A remote-controlled mower will be driven into trees and posts. Its bumper takes the blow and shields the front of both tracks, which lie from 317 to 465 mm either side of the centreline and reach 13 ahead of the frame's front face. There they stay 150 below the bolts, so your part can pass over them.

It bolts to the flat front of the frame with four horizontal M10 bolts, at 205 and 250 each side of the centreline, all at one height. The frame's front face backs it out to 304 each side and no further. Spacer tubes, 20 outside and 11 bore, stand in the frame around the bolts and can be cut to reach as far into your part as you like.

The design load is both tracks' pull, 1,140 N straight back, at 355 from the centreline. Stay within the tracks' 930 overall width. Yearly need: 600.

I cut it from one length of 40 × 20 × 2 box tube in S235, standing 40 high, and weld a 3 mm cap on each end. A folded sheet would need closing to be as stiff, and a tube needs only its two caps.

It is straight, 926 long over its caps, and stays 7 ahead of the tracks out to 463 from the centreline. The outermost 2 of each track stay bare, so that the bumper keeps within the tracks' width. Swept-back ends would leave the outer half of each track bare: turned back from 355 through 65 degrees on a 90 radius, and run on for 40, they fall behind the tracks from 392 outward, by 87 at the tips, so a post there strikes the track first.

The load at 355 bends the tube about the frame's edge at 304: 1,140 × 0.051 = 58 N m. The section modulus is 1,380 mm³, so the stress is 42 MPa. A hit at the very end, at 463, gives 181 N m and 131 MPa, just over half of yield.

The rear wall has 20.25 holes for the spacers and the front wall has 11 holes. The spacers bear on the inside of the front wall, so the bolts cannot crush the tube.

The model, in CadQuery:

```python
"""Bumper. Origin: the middle of the tube, on the machine's centreline at the bolts' height. x points to the rear, z up; the frame's front face is at x = 10."""

import cadquery as cq

RAIL_R = 3
BUMPER_W = 20
BUMPER_H = 40
BUMPER_WALL = 2
BUMPER_L, CAP_T = 926, 3  # the length is over the caps, and covers the tracks
BUMPER_BOLTS = (-250, -205, 205, 250)
SLEEVE_BORE = 11
SLEEVE_HOLE = 20.25

inside = (
    cq.Workplane("XY")
    .box(BUMPER_W - 2 * BUMPER_WALL, BUMPER_L - 2 * CAP_T, BUMPER_H - 2 * BUMPER_WALL)
    .edges("|Y")
    .fillet(RAIL_R - BUMPER_WALL)
)
bumper = cq.Workplane("XY").box(BUMPER_W, BUMPER_L, BUMPER_H).edges("|Y").fillet(RAIL_R).cut(inside)

for d, x in ((SLEEVE_BORE, -BUMPER_W), (SLEEVE_HOLE, BUMPER_W)):
    bumper = bumper.cut(
        cq.Workplane("YZ").pushPoints([(y, 0) for y in BUMPER_BOLTS]).circle(d / 2).extrude(x)
    )

result = bumper
```
